- Carries a patrol robot's turning camera head and lets the whole head be lifted out for service.
- Datum: the flat plate that it stands on, 117 square, with a 36 mm cable hole and four M6 threads 46 from the centre, in line with the sides.
- Head's spindle: 24 mm, hollow. It hangs into the part from 92 above the datum down to 12, and rests on a 30 mm collar at 92. Two dimples at 20 up, 60° apart, take M6 dog-point screws that fix its heading.
- A plastic bowl with a 52.4 bore slides on from above and rests at 31. Four M4 screws hold it, at 49 up.
- Worst load: 200 N sideways, 232 above the datum.
- Rain must not pass under it. 100 a year.

Every neighbour is centred on one axis, so this is a turned part. 6061-T6 bar cuts fast, holds threads and stands the weather.

The foot is 112 across and 8 thick, within the plate. The push tips it with 200 x 0.232 = 46 N m, about 500 N on one M6 screw if its opposite, 92 away, is the pivot. In the underside a groove of 104 mean diameter, 2.7 wide and 1.5 deep, takes a 2 mm O-ring. It runs outside all four screw holes, so at the foot only the screws' heads still need sealing washers. The holes of the two set screws are another way in: they lead from the neck's wet outside into the bore, and so down to the cable hole. Medium thread locker on the outermost turns of both screws must seal them, and is renewed each time the head has been out.

Up to 31 the neck is 60 thick. Its top is the bowl's seat, and its 18 mm wall gives the two M6 set screws a long thread. Above that a 52 stem guides the bowl and has four blind M4 threads, 8 deep. The 24 bore holds the spindle over 80 mm, so the head stands firm and lifts out once two screws are loose.

The part in CadQuery (millimetres):

```python
"""Pedestal."""

import cadquery as cq

O_GROOVE = (2.7, 1.5)
FOOT_D, FOOT_T, FOOT_R, NECK_D, NECK_TOP, STEM_D, STEM_TOP, NECK_SCREW_Z = 112, 8, 46, 60, 31, 52, 92, 49
FOOT_RING = 104  # an O-ring under the foot runs round its four screws, which have nylon washers
SHANK_D = 24
SHANK_SCREW_Z = 20
SHANK_SCREWS = (60, 120)
COARSE = {3: 0.5, 4: 0.7, 5: 0.8, 6: 1, 8: 1.25, 10: 1.5, 12: 1.75, 16: 2}


def tapped(d, r, z, deep, spare=3):
    """A blind thread, with the tap drill's hole so many pitches deeper."""
    core, floor = (d - COARSE[d]) / 2, deep + spare * COARSE[d]
    return (
        cq.Workplane("XZ", origin=(0, 0, z))
        .polyline([
            (r, 0),
            (r, d / 2),
            (r - deep, d / 2),
            (r - deep, core),
            (r - floor, core),
            (r - floor - 0.6 * core, 0),
        ])
        .close()
        .revolve(360, (0, 0), (1, 0))
    )


def make_pedestal():
    pedestal = (
        cq.Workplane("XY")
        .circle(FOOT_D / 2).extrude(FOOT_T)
        .faces(">Z").edges().chamfer(1)
        .faces(">Z").workplane()
        .circle(NECK_D / 2).extrude(NECK_TOP - FOOT_T)
        .faces(">Z").edges().chamfer(1)
        .faces(">Z").workplane()
        .circle(STEM_D / 2).extrude(STEM_TOP - NECK_TOP)
        .faces(">Z").workplane()
        .hole(SHANK_D)
        .faces("<Z or >Z").edges().chamfer(1)
    )

    foot_holes = cq.Workplane("XY").polarArray(FOOT_R, 0, 360, 4).circle(6.6 / 2).extrude(FOOT_T)
    ring_groove = (
        cq.Workplane("XY")
        .circle((FOOT_RING + O_GROOVE[0]) / 2)
        .circle((FOOT_RING - O_GROOVE[0]) / 2)
        .extrude(O_GROOVE[1])
    )
    pedestal = pedestal.cut(foot_holes).cut(ring_groove)

    neck_screw = tapped(4, STEM_D / 2, NECK_SCREW_Z, 8)
    for a in range(0, 360, 90):
        pedestal = pedestal.cut(neck_screw.rotate((0, 0, 0), (0, 0, 1), a))

    shank_screw = cq.Workplane("YZ", origin=(0, 0, SHANK_SCREW_Z)).circle(6 / 2).extrude(NECK_D)
    for a in SHANK_SCREWS:
        pedestal = pedestal.cut(shank_screw.rotate((0, 0, 0), (0, 0, 1), a))
    return pedestal


result = make_pedestal()
```
